Needed 200 times a year: the filling of a drone's drooped outer wing panel, starboard side. It lies between two 0.4 mm skins, from a rib at 978 mm from the centreline to a tip frame at about 1,312. The section is about 26 mm high at its inner end and 16 at the outer. The leading edge sweeps back 25°; a 3 mm carbon tube, bonded to both skins, lies just inside it and reaches 4 mm back. A strip closes the wing ahead of the elevon. An 8 mm carbon spar runs the full length, about 86 mm behind the leading edge at the inner rib and 48 near the tip; the rib's 16 mm collar covers its first 28 mm. Two leads, 8 mm wide together, cross from the rib to a tip connector. Spar and leads are in place first. The sunlit upper skin must hold 7.5 MPa, the lower one 1.5.

I mould it in rigid polyurethane foam and lower it over the spar, so all grooves open downward and widen at 3°. That draft also lets the mould's halves shut on each other.

The spar's groove is 8.3 mm wide at its round top, which leaves 0.15 mm a side for adhesive, and grows to 16.6 mm for the rib's collar. The leads get a flat-topped duct 10 mm wide, then one 19 mm wide near the connector.

Deep ribs of 3.1 mm follow the spar at 32 mm pitch, with 6 mm deep ribs between them under the upper skin. That leaves 12.9 mm clear above and 28.9 mm below, where 0.4 mm ASA buckles at 7.5 and 1.5 MPa. In two edge pockets, the foremost one from about 1,007 mm out and the rearmost one from about 1,060 mm out, the core's edge runs too close to the short rib's usual line. With no short rib they would leave up to 18 and 17 mm clear above. Taken as flat, the upper skin would buckle there at about 4 MPa (7.5 × (12.9/18)² = 3.9), not 7.5. So each has a rib 3.1 mm thick and 6 mm deep under the upper skin, parallel to the spar, from the middle of the pocket's wide end until it meets the core's rim; that leaves about 7 mm clear on each side. The core starts 5.5 mm behind the leading edge, where the skins meet.

The model, in CadQuery:

```python
"""Starboard outer core."""

import math
import cadquery as cq

HALF_SPAN = 1345
SWEEP = 25  # leading edge
APEX_Y = -347  # where the swept leading edges would meet
ROOT_X, BEND_X, CAP_X = 370, 978, 1316  # corners of the trailing edge; start of the tip cap
TAIL = [(ROOT_X, 211, 240), (BEND_X, 350, 260), (HALF_SPAN, 446, 221)]  # x, y, z
WING = [(ROOT_X, 255, 0.11, 0.2), (BEND_X, 259, 0.11, 0.17), (CAP_X, 214, 0.09, 0), (HALF_SPAN, 210, 0.09, 0)]
REFLEX = 0.75  # share of the chord at which the camber turns; with the washout, the wing trims at cruise with neutral elevons
SKIN = 0.4
TAIL_T = 0.85  # half thickness of the section at its tail, before the two faces close on each other
BOND = 0.15  # glue line
FIT = SKIN + BOND  # ribs and frames lie this far inside the outer surface
UPPER, LOWER = 1, -1


def straight(rows, column, x):
    i = min(max(sum(r[0] <= x for r in rows) - 1, 0), len(rows) - 2)
    a, b = rows[i], rows[i + 1]
    return a[column] + (b[column] - a[column]) * (x - a[0]) / (b[0] - a[0])


def chord_line(x):
    """y and z of the leading edge, then of the trailing edge."""
    nose = APEX_Y + x * math.tan(math.radians(SWEEP)), straight(WING, 1, x)
    return *nose, straight(TAIL, 1, x), straight(TAIL, 2, x)


def naca(t):
    """Half thickness of a NACA four-digit section of unit chord and thickness."""
    return 5 * (0.2969 * math.sqrt(t) - 0.126 * t - 0.3516 * t ** 2 + 0.2843 * t ** 3 - 0.1036 * t ** 4)


def contour(x, t, side):
    """y and z of the outer surface at the share t of the chord: a reflexed aerofoil."""
    y0, z0, y1, z1 = chord_line(x)
    edge = side * (TAIL_T - (TAIL_T - SKIN - BOND / 3) * t ** 24)
    z0 += side * BOND / 3
    thickness, camber = straight(WING, 2, x), straight(WING, 3, x)
    z = z0 + (z1 + edge - z0) * t + (y1 - y0) * (camber * t * (1 - t) * (REFLEX - t) + side * thickness * naca(t))
    return y0 + (y1 - y0) * t, z


def surface(x, y, side, depth=0.0):
    """Height of the upper or lower surface, or of the face that lies depth inside it."""
    def outer(x, y):
        y0, _, y1, _ = chord_line(x)
        return contour(x, min(max((y - y0) / (y1 - y0), 0), 1), side)[1]
    return outer(x, y) - side * depth * math.hypot(1, outer(x + 0.5, y) - outer(x - 0.5, y), outer(x, y + 0.5) - outer(x, y - 0.5))


def midway(x, y):
    return cq.Vector(x, y, (surface(x, y, UPPER) + surface(x, y, LOWER)) / 2)


def profile(x, side, depth=0.0, steps=28):
    """Points on one side of the section at x, from nose to tail, depth inside the outer surface."""
    points = []
    for k in range(steps + 1):
        t = (1 - math.cos(math.pi * k / steps)) / 2
        before, here, after = (cq.Vector(x, *contour(x, min(max(t + d, 0), 1), side)) for d in (-1e-4, 0, 1e-4))
        if k == 0:
            inward = cq.Vector(0, 1, 0)
        elif k == steps:
            inward = cq.Vector(0, 0, -side)
        else:
            inward = (after - before).cross(cq.Vector(side, 0, 0)).normalized()
        spanwise = cq.Vector(0, *contour(x + 0.5, t, side)) - cq.Vector(0, *contour(x - 0.5, t, side))
        points.append(here + inward * (depth * (1 if k == steps else math.hypot(1, spanwise.dot(inward)))))
    return points


def curve(points):
    return cq.Edge.makeSpline(points, parameters=list(range(len(points))))


def room(x0, x1, depth=FIT, short=3):
    """All that lies more than depth inside the outer surface; short is the number of profile points left off at the thin trailing edge."""
    def section(x):
        top, bottom = (profile(x, side, depth)[:-short] for side in (UPPER, LOWER))
        round_nose = curve([*top[:0:-1], (top[0] + bottom[0]) * 0.5, *bottom[1:]])
        return cq.Wire.assembleEdges([round_nose, cq.Edge.makeLine(bottom[-1], top[-1])])
    return cq.Solid.makeLoft([section(x0 + (x1 - x0) * k / 4) for k in range(5)])


TALL = 360  # clears the body above

REAR_D = 8
OUTER_SPAR_ENDS = midway(BEND_X + 3, 196), midway(CAP_X - 8, 311)
BEND_LEAD = midway(BEND_X, 224)
ELEVON_X = 1012
HINGE_ENDS = midway(ELEVON_X, 334), midway(CAP_X, 384)
HINGE_WAY = (HINGE_ENDS[1] - HINGE_ENDS[0]).normalized()
TIP_NOSE, TIP_TAIL = cq.Vector(CAP_X, *chord_line(CAP_X)[:2]), cq.Vector(CAP_X, *chord_line(CAP_X)[2:])
TIP_PLUG = TIP_NOSE + (TIP_TAIL - TIP_NOSE).normalized() * 64  # mates as the cap slides onto the hinge line
TIP_LEAD, OUTER_LEAD = TIP_PLUG - HINGE_WAY * 22, midway(1250, 316)  # the wing's leads run straight from the bend to these
CORE_RIB, CORE_PITCH, CROSS_PITCH, POCKET_R = 3.1, 16, 107, 2  # ribs along the span lie at twice this pitch
SHORT_RIB = 6  # depth of every second rib, in the cores that fill the section from face to face
CORE_NOSE = 6.5
CORE_R = 3
CORE_DRAFT = 0.5
GROOVE_DRAFT = 3
GROOVE_DEPTH = 50
DUCT_H = 3
NOSE_R = [surface(p.x, p.y, UPPER) - p.z - 0.15 for p in HINGE_ENDS]
HINGE_SPAR = 2.2


def hinge_spar_y(x, ahead):
    """Where the strip that closes the wing ahead of the elevon lies, at x."""
    share = (x - ELEVON_X) / (CAP_X - ELEVON_X)
    return HINGE_ENDS[0].y + (HINGE_ENDS[1].y - HINGE_ENDS[0].y) * share - NOSE_R[0] - (NOSE_R[1] - NOSE_R[0]) * share - 0.7 - ahead


def behind_nose(x, margin=CORE_NOSE):
    return x, chord_line(x)[0] + margin


def symmetric(corners):
    return [*corners, *((-x, y) for x, y in corners[::-1])]


def heights(plan):
    """Lowest point of the core's lower face and highest point of its upper face over the plan's edge, with a margin."""
    points = plan.outerWire().positions([k / 40 for k in range(40)])
    low = min(surface(p.x, p.y, LOWER, FIT) for p in points)
    high = max(surface(p.x, p.y, UPPER, FIT) for p in points)
    return math.floor(low) - 2, math.ceil(high) + 2


def drafted(plan, z):
    return cq.Solid.extrudeLinear(plan.moved(cq.Location((0, 0, z[0]))), cq.Vector(0, 0, z[1] - z[0]), CORE_DRAFT)


def pocket_plans(frame, height, grid, pitch, rib=CORE_RIB):
    """Each pocket's row and plan. They lie on a grid, a rib apart, and are cut back to leave a rim that is thicker than a rib by the draft over the core's height."""
    rim = rib + height * math.tan(math.radians(CORE_DRAFT))
    inside = cq.Face.makeFromWires(frame.offset2D(-round(rim, 1) - POCKET_R)[0]).moved(grid.inverse)
    box, size = inside.BoundingBox(), [p - rib - 2 * POCKET_R for p in pitch]
    columns = range(round(box.xmin / pitch[0]), round(box.xmax / pitch[0]) + 1)
    rows = range(round(box.ymin / pitch[1]), round(box.ymax / pitch[1]) + 1)
    plans = []
    for i in columns:
        for j in rows:
            cell = cq.Face.makeFromWires(cq.Workplane().center(i * pitch[0], j * pitch[1]).rect(*size).val())
            for face in inside.intersect(cell).Faces():
                if face.Area() > 30:
                    plan = cq.Face.makeFromWires(face.outerWire().offset2D(POCKET_R)[0])
                    plans.append((grid * cq.Location((0, j * pitch[1], 0)), plan.moved(grid)))
    return plans


def coffer(row, plan):
    """A pocket between two deep ribs; if it is too wide for the upper skin, a short rib spans it under the upper face. This lies on the pocket's row,
    or in the middle of the pocket's wide end where the core's edge cuts the pocket off 4 mm or less beyond a rib on the row."""
    box = plan.moved(row.inverse).BoundingBox()
    on_row = min(-box.ymin, box.ymax) > CORE_RIB / 2 + 2 * POCKET_R
    middle = 0 if on_row else (box.ymin + box.ymax) / 2
    solid = drafted(plan, heights(plan))
    if box.ylen > CORE_PITCH - CORE_RIB:
        plane = cq.Plane(row)
        stations = [plane.toWorldCoords((box.xmin - 1 + (box.xlen + 2) * k / 4, middle, 0)) for k in range(5)]
        foot = [cq.Vector(p.x, p.y, surface(p.x, p.y, UPPER, FIT + SHORT_RIB)) for p in stations]
        top = cq.Vector(0, 0, TALL)
        corners = [foot[-1], stations[-1] + top, stations[0] + top, foot[0]]
        edges = [curve(foot), *(cq.Edge.makeLine(a, b) for a, b in zip(corners, corners[1:]))]
        side = cq.Face.makeFromWires(cq.Wire.assembleEdges(edges))
        solid = solid.cut(*(cq.Solid.extrudeLinear(side, plane.yDir * (s * CORE_RIB / 2)) for s in (1, -1)))
    return solid


def upright(point, way, offset):
    """The upright plane square to way."""
    return cq.Plane(point + way.normalized() * offset, cq.Vector(0, 0, 1).cross(way), way)


def channel(point, way, d, z):
    """A round-topped groove for a tube that lies along way."""
    draft, r = math.radians(GROOVE_DRAFT), d / 2
    shoulder, foot = (r * math.cos(draft), r * math.sin(draft)), (r / math.cos(draft) + GROOVE_DEPTH * math.tan(draft), -GROOVE_DEPTH)
    return (
        cq.Workplane(upright(point, way, z[0]))
        .polyline(symmetric([shoulder, foot]))
        .threePointArc((0, r), shoulder)
        .close()
        .extrude(z[1] - z[0])
        .val()
    )


def duct(a, b, width):
    """A flat-topped groove for leads that run side by side from a to b."""
    corners = symmetric([(width / 2, DUCT_H), (width / 2 + GROOVE_DEPTH * math.tan(math.radians(GROOVE_DRAFT)), -GROOVE_DEPTH)])
    return cq.Workplane(upright(a, b - a, -10)).polyline(corners).close().extrude((b - a).Length + 20).val()


def make_port_outer_core():
    """From the bend rib to the tip frame, ahead of the elevon; notched for the outer spar and the leads."""
    ends, (start, end) = (BEND_X + 8, CAP_X - 20), OUTER_SPAR_ENDS
    corners = [*(behind_nose(x, CORE_NOSE - 1) for x in ends), *((x, hinge_spar_y(x, HINGE_SPAR + 3)) for x in ends[::-1])]
    frame = cq.Wire.makePolygon([cq.Vector(x, y, 0) for x, y in corners], close=True)
    plan = cq.Face.makeFromWires(frame)
    plan = plan.fillet2D(CORE_R, plan.Vertices())
    low, high = heights(plan)

    way = end - start
    grid = cq.Location((start.x, start.y, 0), (0, 0, 1), math.degrees(math.atan2(way.y, way.x))) * cq.Location((CROSS_PITCH / 2 + 5, 0, 0))
    pockets = [coffer(*cell) for cell in pocket_plans(frame, high - low, grid, (CROSS_PITCH, 2 * CORE_PITCH))]

    # The grooves are open below, so that the core drops over what lies in them.
    grooves = [channel(start, way, REAR_D + 2 * BOND, (-60, 400)), channel(start, way, REAR_D + 8.6, (-60, 29)),
               duct(BEND_LEAD, OUTER_LEAD, 10), duct(OUTER_LEAD - cq.Vector(0, 4, 0), TIP_LEAD, 19)]

    # The plan, drawn up with draft from under the core's lower face.
    blank = drafted(plan, (low - 3, TALL - 15))
    return cq.Workplane(obj=blank.cut(*pockets, *grooves)).intersect(cq.Workplane(obj=room(BEND_X, CAP_X - 4)))


result = make_port_outer_core().mirror("YZ")
```
